- The link between a robot's shoulder and elbow; 4,000 a year.
- Datum: shoulder axis along Y, z up the arm; elbow axis at z = 614. The robot's middle plane is y = 0, and the arm lies on the negative side.
- Shoulder reducer: face y = -54, spigot 156 mm, unit reaching 38 mm in, twelve M8 on 170 mm. Elbow reducer: face y = -62, spigot 113 mm, unit reaching 34 mm in, twelve M5 on 124 mm. Screws enter from outside.
- Both reducers are greased through the arm, which closes their grease rooms.
- Peak torque: 1,500 N·m at the shoulder, 610 at the elbow. Stiffness matters more than mass.
- Cable clamps and guide: face y = -138, x = -83 to 3, z = 215 to 325.
- Zero marks on y = -58 at (x, z) = (34, 113), (-56, 126), (-24, 491).
- End stops: just past the ends of travel, the shank's edges meet polyurethane buffers. The turret's touch at about z = 155 in front and 90 behind, the elbow housing's at about z = 530 in front and 540 behind.
- User's equipment: nine M6 threads in the shank's inner face, z = 204 to 316.
- Splashes and spatter.

Stiffness at a fair price points to ductile iron: the same section in aluminium would bend about 2.4 times as far. The shape is hollow and curved, so it is sand cast, lying flat.

The shank has 7 mm walls and a waist of about 104 by 49 mm. The full 1,500 N·m on that section gives about 40 MPa. Two 56 mm holes in the inner wall hold the core and let the sand out. They lie near the neutral axis for the main bending, where they cost little stiffness. The shank's edges are also what the stops' buffers meet, so a change to its outline moves the points where the stops act.

Each hub is a cup with a floor about 11 mm thick, which shuts the grease in. The reducers' screws pass through the hub walls from seats milled outside, and each hub has a threaded grease inlet.

Pads for the clamps and zero marks are cast on, so only small faces are milled there. All machining is done from two opposite sides.

CAD program (CadQuery, mm):

```python
"""Lower arm."""

import math
import cadquery as cq

ARM_L = 614
PITCH = {4: 0.7, 5: 0.8, 6: 1, 8: 1.25}
CLEAR = {5: 5.5, 8: 9}
SPOT = {5: 10, 8: 14}
MILLED_PLAY = 0.08  # on seats that are too large for the boring head and centre no motor on its reducer
LEAD_IN = 0.5
STOCK = 2.5  # cast on faces that are machined
DRAFT = 1.5


def polar(r, angle, centre=(0, 0)):
    return centre[0] + r * math.cos(math.radians(angle)), centre[1] + r * math.sin(math.radians(angle))


def circle_of(count, pcd, start=0, centre=(0, 0)):
    return [polar(pcd / 2, start + 360 * k / count, centre) for k in range(count)]


def sector(r0, r1, angle, half):
    """Four corners between two radii, `half` degrees to each side of the angle."""
    return [polar(radius, angle + side * half) for radius, side in ((r0, -1), (r1, -1), (r1, 1), (r0, 1))]


MIDDLE = [(0, 0)]
UPPER = [(0, ARM_L)]
CLAMP_PITCH = 58

RV60_SPIGOT, RV60_BOLTS = 156, circle_of(12, 170, 15)
RV25_SPIGOT, RV25_BOLTS = 113, circle_of(12, 124, 15, (0, ARM_L))
SHANK = [(15, -90, 88, -102, -60), (60, -96, 72, -112, -60), (105, -98, 50, -121, -64), (150, -94, 31, -128, -78), (200, -92, 18, -133, -85), (280, -92, 12, -135, -86),
         (400, -85, 20, -131, -85), (450, -78, 29, -127, -82), (500, -69, 42, -121, -72), (550, -64, 56, -114, -66), (605, -66, 66, -106, -66)]  # z, x0, x1, y0, y1
ARM_PARTING, ARM_WALL = -97, 7
LOWER_HUB_D, LOWER_HUB_Y = 194, (-106, -54)
UPPER_HUB_D, UPPER_HUB_Y = 148, (-110, -62)
CORE_HOLES, CORE_HOLE_D = [(-43, 237), (-36, 418)], 56
GUIDE_X = -40
GUIDE_Y = -138
GUIDE_Z = (215, 325)
POST_Z = 251
ARM_CLAMPS = [(GUIDE_X, POST_Z + s * 24) for s in (-1, 1)]
GUIDE_POSTS = [(GUIDE_X + s * pitch / 2, z) for pitch, z in ((CLAMP_PITCH, POST_Z), (66, 300)) for s in (-1, 1)]
USER_HOLES = [(-14, 296), (-66, 296), (-4, 264), (-78, 264), (-16, 274), (-68, 276), (-2, 308), (-70, 316), (-10, 204)]
MARK = (30, 10)
MARK_PITCH = 14
ARM_MARKS, ARM_MARK_Y = [(34, 113, -45), (-56, 126, 90), (-24, 491, 70)], -58  # x, z, slant
MARK_SCREWS = [at for x, z, slant in ARM_MARKS for at in circle_of(2, MARK_PITCH, slant, (x, z))]
HUB_LUGS = (10, -70)  # raised lands on the lower hub's rim


def turned(profile, places=MIDDLE):
    """A profile of (diameter, y), revolved about an axis along Y at each place (x, z)."""
    piece = cq.Workplane("XY").polyline([(d / 2, y) for d, y in profile]).close().revolve(360, (0, 0, 0), (0, 1, 0))
    return piece.newObject([piece.val().translate(cq.Vector(x, 0, z)) for x, z in places])


def rod(d, start, end, places=MIDDLE):
    return turned([(0, start), (d, start), (d, end), (0, end)], places)


def boss(d, start, end, places=MIDDLE):
    """A round boss that narrows by the draft from start to end."""
    return turned([(0, start), (d, start), (d - 2 * abs(end - start) * math.tan(math.radians(DRAFT)), end), (0, end)], places)


def tap(side, at, places, d, depth, above=0):
    """Tapped holes, cut at y = at from the side +1 or -1 of Y; they clear what stands `above` them."""
    top, core, drilled = above + 0.5, d - PITCH[d], depth + 2 * PITCH[d]
    profile = [(0, top), (d, top), (d, -depth), (core, -depth), (core, -drilled), (0, -drilled - 0.18 * core)]
    return turned([(w, at + side * h) for w, h in profile], places)


def seat(at, places, d, depth):
    """A bore that fits, with a lead-in."""
    wide = d + 2 * LEAD_IN
    return turned([(0, at + 0.5), (wide, at + 0.5), (wide, at), (d, at - LEAD_IN), (d, at - depth), (0, at - depth)], places)


def section(z, x0, x1, y0, y1, mid):
    """The outline across Z at z: x0 to x1 wide at mid, y0 to y1 high. Both halves lean in by twice the draft."""
    x, half, edges = (x0 + x1) / 2, (x1 - x0) / 2, []
    for high, power in ((y1 - mid, 7), (y0 - mid, 4)):
        lean = math.tan(math.radians(2 * DRAFT)) * abs(high)
        turns = [k * math.pi / 400 for k in range(401)]
        rise = [abs(math.sin(t)) ** (2 / power) if 0 < k < 400 else 0 for k, t in enumerate(turns)]
        fine = [cq.Vector(x + (half - lean * r) * math.copysign(abs(math.cos(t)) ** (2 / power), math.cos(t)), mid + high * r, z) for t, r in zip(turns, rise)]
        run = [0]
        for a, b in zip(fine, fine[1:]):
            run.append(run[-1] + (b - a).Length)
        points = [fine[0]]
        for k in range(1, 16):
            s = run[-1] * k / 16
            i = max(j for j, length in enumerate(run) if length <= s)
            points.append(fine[i] + (fine[i + 1] - fine[i]) * ((s - run[i]) / (run[i + 1] - run[i])))
        points.append(fine[-1])
        ways = [cq.Vector(-lean, way * high, 0).normalized() * (run[-1] / 16) for way in (1, -1)]
        edges.append(cq.Edge.makeSpline(points, tangents=ways, parameters=list(range(17)), scale=False))
    return cq.Wire.assembleEdges(edges)


def even(rows, count=18):
    """Rows at even steps, on curves that pass through the given ones and never overshoot them."""
    steps = [b[0] - a[0] for a, b in zip(rows, rows[1:])]
    rates = [[(v - u) / h for u, v in zip(a, b)] for a, b, h in zip(rows, rows[1:], steps)]
    slopes = [rates[0], *([2 * p * q / (p + q) if p * q > 0 else 0 for p, q in zip(a, b)] for a, b in zip(rates, rates[1:])), rates[-1]]
    out = []
    for i in range(count):
        s, k = i * sum(steps) / (count - 1), 0
        while k < len(steps) - 1 and s > steps[k]:
            s, k = s - steps[k], k + 1
        t, h = s / steps[k], steps[k]
        out.append([(1 + 2 * t) * (1 - t) ** 2 * a + t * (1 - t) ** 2 * h * p + t * t * (3 - 2 * t) * b + t * t * (t - 1) * h * q
                    for a, b, p, q in zip(rows[k], rows[k + 1], slopes[k], slopes[k + 1])])
    return out


def shank(wall=0):
    """A smooth loft along Z through the rows; with a wall, the room inside it."""
    rows = [(z, x0 + wall, x1 - wall, y0 + wall, y1 - wall) for z, x0, x1, y0, y1 in SHANK]
    return cq.Workplane(obj=cq.Solid.makeLoft([section(*row, ARM_PARTING - wall) for row in even(rows)]))


def arm_hub(d, sides, places):
    outer, inner = sides
    hub = turned([(0, outer), (d, outer), (d + 1, ARM_PARTING), (d - 2, inner + STOCK), (0, inner + STOCK)], places)
    return hub.faces("<Y").edges().fillet(5)


def lower_arm_body():
    body = shank().union(arm_hub(LOWER_HUB_D, LOWER_HUB_Y, MIDDLE)).union(arm_hub(UPPER_HUB_D, UPPER_HUB_Y, UPPER))
    for angle in HUB_LUGS:
        land = cq.Workplane("XZ").polyline(sector(80, 120, angle, 12)).close().extrude(120)
        body = body.union(arm_hub(LOWER_HUB_D + 5, LOWER_HUB_Y, MIDDLE).intersect(land))
    guide = cq.Sketch().rect(86, GUIDE_Z[1] - GUIDE_Z[0] + 2).vertices().fillet(6)
    body = body.union(
        cq.Workplane("XZ", origin=(GUIDE_X, -112, sum(GUIDE_Z) / 2)).placeSketch(guide).extrude(-112 - GUIDE_Y, taper=DRAFT)
    )
    pad = cq.Sketch().rect(MARK[0] + 8, MARK[1] + 10).vertices().fillet(7)
    for x, z, slant in ARM_MARKS:
        along = polar(1, slant)
        plane = cq.Plane(origin=(x, ARM_PARTING, z), xDir=(along[0], 0, along[1]), normal=(0, 1, 0))
        body = body.union(cq.Workplane(plane).placeSketch(pad).extrude(ARM_MARK_Y - ARM_PARTING, taper=3))
    return body


def lower_arm_hollow():
    room = (
        cq.Workplane("XZ")
        .polyline([(-150, 30), (-44, 88), (-10, 98), (150, 98), (150, 536), (-150, 536)])
        .close()
        .extrude(200)
        .edges("|Y")
        .edges(cq.selectors.BoxSelector((-50, -200, 80), (0, 0, 100)))
        .fillet(60)
    )
    return shank(ARM_WALL).intersect(room).union(boss(CORE_HOLE_D + 1, -104, -50, CORE_HOLES))


part = (
    lower_arm_body()
    .cut(lower_arm_hollow())
    .cut(boss(RV60_SPIGOT - 2 * STOCK, LOWER_HUB_Y[1] + STOCK, -95).faces("<Y").edges().fillet(2))
    .cut(boss(RV25_SPIGOT - 2 * STOCK, UPPER_HUB_Y[1] + STOCK, -99, UPPER).faces("<Y").edges().fillet(2))
)

# lower hub
part = (
    part.cut(rod(208, LOWER_HUB_Y[1], LOWER_HUB_Y[1] + STOCK + 0.5))
    .cut(seat(LOWER_HUB_Y[1], MIDDLE, RV60_SPIGOT + MILLED_PLAY, 38))
    .cut(rod(CLEAR[8], LOWER_HUB_Y[1] - 45, LOWER_HUB_Y[1] + 0.5, RV60_BOLTS))
    .cut(rod(SPOT[8], -98 - 22.5, -98, RV60_BOLTS))
)

# upper hub
part = (
    part.cut(rod(156, UPPER_HUB_Y[1], UPPER_HUB_Y[1] + STOCK + 0.5, UPPER))
    .cut(seat(UPPER_HUB_Y[1], UPPER, RV25_SPIGOT + MILLED_PLAY, 34))
    .cut(rod(CLEAR[5], UPPER_HUB_Y[1] - 42, UPPER_HUB_Y[1] + 0.5, RV25_BOLTS))
    .cut(rod(SPOT[5], -103 - 14.5, -103, RV25_BOLTS))
)

# tapped holes
part = (
    part.cut(tap(1, -86, USER_HOLES, 6, 11, 3))
    .cut(tap(1, ARM_MARK_Y, MARK_SCREWS, 4, 8))
    # grease inlets; the outlets lie beyond the reducers
    .cut(tap(-1, LOWER_HUB_Y[0], [(30, -30)], 8, 14))
    .cut(tap(-1, UPPER_HUB_Y[0], [(22, ARM_L + 22)], 8, 14))
    .cut(tap(-1, GUIDE_Y, [(x + s * CLAMP_PITCH / 2, z) for x, z in ARM_CLAMPS for s in (-1, 1)], 5, 15))
    .cut(tap(-1, GUIDE_Y, GUIDE_POSTS, 4, 8))
)

result = part
```
